Job: the last soft stop between piston and end cap in an air cylinder, one at each end, 40,000 a year in all.

From the piston's flange face, the cap's flat face comes to rest at 2 mm. The flange is 19.2 mm across, in a 20 mm bore. A 9 mm boss stands on it, with a groove 8.2 mm in diameter and 2.15 mm wide at its root; the pad has to go on over the boss and stay there.

The cap's face is flat from 11 to 19.6 mm diameter. It has a 1.4 mm air hole, 7.7 mm from the axis, which must never be blocked, though the piston can turn to any angle. On reversal, air from the centre must reach the whole piston quickly.

Each stop may leave 0.2 J and a blow of 1500 N. The surroundings are grease and air, -20 to +80 °C.

The pad must stretch over a 9 mm boss and then take blows for life, so it is moulded in TPU. Its 8.2 mm bore stretches by about 10% on the way and closes into the groove. At 19 mm outside it stays clear of the bore.

The air hole can face any part of the pad. A ring groove at the hole's own radius, 1.4 mm wide and 0.5 mm deep, therefore keeps it open at every angle. Four radial vents, 1.5 mm wide and equally deep, join that groove to the centre and the rim, so air spreads over the piston at the start.

These cuts leave about 105 mm² in contact with the cap. A 1500 N blow then presses with 14 MPa, which has to be proved by endurance testing. The back is flat and all grooves open one way, so a simple two-part mould with a core pin makes it.

The part in build123d (millimetres):

```python
"""End pad."""

from build123d import *

BYPASS_D = 1.4
BYPASS_R = 7.7
PAD_D, PAD_BORE, PAD_T = 19, 8.2, 2
VENTS, VENT_W, VENT_DEPTH = 4, 1.5, 0.5

with BuildPart() as pad:
    with BuildSketch():
        Circle(PAD_D / 2)
        Circle(PAD_BORE / 2, mode=Mode.SUBTRACT)
    extrude(amount=PAD_T)
    # a ring groove keeps the bypass open however the rod is turned; vents let air to the whole piston at the start
    with BuildSketch(Plane.XY.offset(PAD_T)):
        Circle(BYPASS_R + BYPASS_D / 2)
        Circle(BYPASS_R - BYPASS_D / 2, mode=Mode.SUBTRACT)
        with PolarLocations(PAD_D / 2, VENTS, 180 / VENTS):
            Rectangle(PAD_D, VENT_W)
    extrude(amount=-VENT_DEPTH, mode=Mode.SUBTRACT)

result = pad.part
```
